Two of these carry the plywood floor of a cargo robot's basket. Distances are from the bearer's middle, positive toward the rear.

- It fits lengthwise between two cross rails, 1,500 mm apart face to face, and is welded to them all round.
- Below it, foot plates 36 mm long are welded on at -595, -235, 125 and 485 mm. The floor's underside lies 20 mm above them. A 20 mm square cross tube is welded to its inner side at 667 mm.
- The floor is held by M6 screws from above at 0, ±340 and ±680 mm, reaching 15 mm below its underside. It comes up for every battery service, and nobody can reach behind the threads.
- Load: half of 200 kg, spread evenly, with jolts of 3 g.
- Rain and mud.
- Yearly need: 300.

The height between feet and floor is 20 mm, so I saw the bearer from 20 x 20 x 1.2 mm S355 tube, 1,500 mm long with square ends.

A 1.2 mm wall is too thin to hold an M6 thread through repeated use. The top face therefore has five 9 mm holes for rivet nuts, which are set from outside. The holes are countersunk to 10 mm, so the nuts' heads lie flush and the floor rests on the tube. A screw reaching 15 mm down stays 3.8 mm clear of the far wall.

Between feet the span is 360 mm. At 0.67 N/mm the moment is 0.67 x 360² / 8, about 10,800 Nmm. A screw hole near mid-span cuts the section modulus to about 355 mm³, so the stress is 30 MPa, or 91 MPa at 3 g.

The nuts go in after welding and painting. Until then their holes let the hot air out of the closed tube, so no other vent is needed.

The part in CadQuery (millimetres):

```python
"""Deck bearer. z runs rearward from its front end, so the brief's middle is at z = 750; its top face looks toward -y."""

import cadquery as cq

TUBE = 20
TUBE_WALL = 1.2
TUBE_CORNER = 1.5
BASKET_L = 1540
SHELF_RAIL_L = BASKET_L - 2 * TUBE
DECK_SCREW_PITCH = 340
RIVET_NUT = (9, 10, 15)
BEARER_HOLES = [(0, SHELF_RAIL_L / 2 + k * DECK_SCREW_PITCH) for k in range(-2, 3)]

r = TUBE_CORNER * TUBE_WALL
bore = (
    cq.Workplane("XY")
    .rect(TUBE - 2 * TUBE_WALL, TUBE - 2 * TUBE_WALL)
    .extrude(SHELF_RAIL_L)
    .edges("|Z")
    .fillet(r - TUBE_WALL)
)
part = (
    cq.Workplane("XY")
    .rect(TUBE, TUBE)
    .extrude(SHELF_RAIL_L)
    .edges("|Z")
    .fillet(r)
    .cut(bore)
)

result = (
    part.copyWorkplane(cq.Workplane("XZ", origin=(0, -TUBE / 2, 0)))
    .pushPoints(BEARER_HOLES)
    .cskHole(RIVET_NUT[0], RIVET_NUT[1], 90, depth=1.5 * TUBE_WALL)
)
```
